- Job: ties the left and right sides of a press's stand together and holds up its top plate. One is used at the front, one in the middle and one at the rear.
- It fits between two upright steel faces, 568 mm apart. Each is the side of a 60 mm square tube with 8 mm corner radii.
- The top plate lies on it, flush with the upper edge of those faces.
- About 600 kg of machine and fixtures stands on the plate. As the worst case, take half of that, 3 kN, at the middle of one rail.
- The finished stand is coated and used indoors.
- Needed: 450 a year.

Square tube gives a flat top for the plate and flat ends for the joints, and it only needs sawing to length. I take 60 x 60 x 4 mm in S235, the same size as the tubes it meets, so the faces line up for welding.

With 3 kN in the middle of 568 mm and the ends taken as free to turn, the bending stress is 3,000 x 568 / 4 / 14,500 = 29 MPa. That is low for mild steel, and the 4 mm wall is easy to weld.

Welding closes both ends, and the trapped air would heat up and blow through the last of the weld. A 5 mm vent hole at mid-length lets it out. It goes through one wall only, and in the stand it lies in an upright side, at half height, where bending stress is nil.

The part in CadQuery (millimetres):

```python
"""Cross rail."""

import cadquery as cq

tube, tube_wall, vent_hole = 60, 4, 5
leg_x = 314

length = 2 * leg_x - tube

bore = (
    cq.Workplane("XY")
    .rect(tube - 2 * tube_wall, tube - 2 * tube_wall)
    .extrude(length)
    .edges("|Z")
    .fillet(tube_wall)
)

# vent for welding
vent = (
    cq.Workplane("XZ", origin=(0, -tube / 2, length / 2))
    .circle(vent_hole / 2)
    .extrude(-tube_wall)
)

result = (
    cq.Workplane("XY")
    .rect(tube, tube)
    .extrude(length)
    .edges("|Z")
    .fillet(2 * tube_wall)
    .cut(bore)
    .cut(vent)
)
```
